Two rails, left and right, carry the sloping lid of an outdoor cabinet and tie its posts together. Each machine has both, so 400 a year. Distances run along the rail from its front end.

- Posts, 25 mm square and already cut to the slope, stand under it with centres at 56 and 414.
- A cross member, 25 mm square, butts against its inner face with its centre at 12.5.
- A soft lid pad, 20 mm wide, lies on its top from 50 to 490.

Someone may lean on the lid with 200 N, and all of that can land on one rail, also at the pad's rear end. Rain and condensation reach it.

Two places could govern. Midway between the posts, 200 N over 358 mm gives 18 N m. At the pad's rear end, 76 mm past the post, it gives 15 N m. A 25 × 25 × 1.5 tube has about 1,000 mm³, so the worst stress is 18 MPa. A smaller tube would carry that, but this one is as wide as the posts and the cross member, so the faces are flush for welding, and it gives the 20 mm pad a flat bed.

It is 304 stainless for the wet, sawn to 505 mm. The front end is level with the cross member's front face, and the rear end runs 15 mm past the pad. Both cuts are square and there are no holes, so one piece serves left and right. It is passivated once the frame is welded.

CAD program (OpenSCAD, mm):

```openscad
// Top rail.

$fn = 96;

tube = 25;
tube_wall = 1.5;
tube_r = 2;
top_rail_from = -270;
top_rail_to = 235;

eps = 0.01;

module rounded_square(w, h, r) {
    offset(r) square([w - 2 * r, h - 2 * r], center = true);
}

module square_tube(length, w = tube, h = tube, wall = tube_wall, r = tube_r) {
    difference() {
        linear_extrude(length) rounded_square(w, h, r);
        translate([0, 0, -eps])
            linear_extrude(length + 2 * eps)
                rounded_square(w - 2 * wall, h - 2 * wall, max(r - wall, 0));
    }
}

square_tube(top_rail_to - top_rail_from);
```
